Eleven indicator lights on a switch's circuit board have to show at its front wall, and this part carries the light there. Measure x from the case's left wall, y from the wall's front face and z from the board's underside. The wall is 0.8 mm thick and its slots are 2 mm high, centred at z -1. Eight are 4.8 mm wide, 7.7 mm either side of x 155.05, 181.15, 207.25 and 233.35; three are 3.9 mm wide, at x 267.3, 274.3 and 288.6.

The board is 1.6 mm thick, starts at y 2.8 and has free 2.1 mm holes at y 10.5, x 168.1, 220.3 and 270.8. The lights have no fixed places on it yet. The case floor lies at z -4.2. No load but handling; 5,000 a year.

Eleven separate pipes would mean eleven things to place, so one clear polycarbonate moulding carries them all. A bar, 2.4 mm deep, joins the noses behind the wall. Light enters at the bar's back, at y 7, so the lights must be side-emitting ones on the board's underside, each close behind the bar and in line with its nose.

The noses are 1.4 mm high and 0.3 mm clear of their slots all round, and they end 0.2 mm behind the wall's front face. Behind the board's edge the part is 1.7 mm thick and lies against the board's underside; ahead of it the top steps down 0.3 mm to centre the noses in the slots.

Three arms, 3.2 mm wide, carry 1.8 mm pegs through the board's holes. Heat-staked heads, 3.2 mm across and 0.5 mm high, hold the part without screws. Moulded on, such heads would be 1.1 mm too wide for the 2.1 mm holes. The pegs are therefore moulded straight, 1.8 mm across and 3.2 mm long: 1.6 mm for the board and 1.6 mm to form the head's 4.0 mm³. The program draws them so, and they are staked once the part is on the board. The price of the common bar is that some light can spill from one nose to the next, which has to be judged on samples.

CAD program (CadQuery, mm):

```python
"""Light pipe. Eleven pipes on a bar under the main board, its pegs straight, as moulded, to be staked over on top; z = 0 is the board's underside."""

import cadquery as cq

W = 320
T = 0.8
BOARD_T = 1.6
PORTS = [155.05 + i * 26.1 for i in range(4)]
RESET_AT = (270.8, 8.2)
LAMP_H = 2
LAMPS = [(x + s * 7.7, 4.8) for x in PORTS for s in (-1, 1)] + [(x, 3.9) for x in (267.3, 274.3, 288.6)]
GASKET_Y = T + 2
MAIN_BOX = (141, GASKET_Y, 307, 138)
PIPE_L = 7
PIPE_BAR = 2.4
PIPE_PLAY = 0.3
PEG = 1.8
PEG_L = BOARD_T + 1.6  # what stands over the board is staked to a head 3.2 across and 0.5 high
PEG_Y = 10.5
PEG_ARM = 3.2
PEGS = [(PORTS[0] + PORTS[1]) / 2, (PORTS[2] + PORTS[3]) / 2, RESET_AT[0]]


def block(x0, x1, y0, y1, z0, z1):
    return cq.Workplane("XY", origin=(x0, y0, z0)).box(x1 - x0, y1 - y0, z1 - z0, centered=False)


thick = LAMP_H - 2 * PIPE_PLAY
bottom = -thick - PIPE_PLAY

pipe = block(LAMPS[0][0], LAMPS[-1][0], PIPE_L - PIPE_BAR, PIPE_L, bottom, 0)
for x in PEGS:
    pipe = pipe.union(block(x - PEG_ARM / 2, x + PEG_ARM / 2, PIPE_L, PEG_Y + PEG_ARM / 2, bottom, 0))
for x, w in LAMPS:
    half = w / 2 - PIPE_PLAY
    pipe = pipe.union(block(x - half, x + half, 0.2, PIPE_L, bottom, 0))
pipe = pipe.cut(block(0, W, 0, MAIN_BOX[1], -PIPE_PLAY, 0))

peg_points = [(x, PEG_Y) for x in PEGS]
pegs = cq.Workplane("XY").pushPoints(peg_points).circle(PEG / 2).extrude(PEG_L)

result = pipe.union(pegs)
```
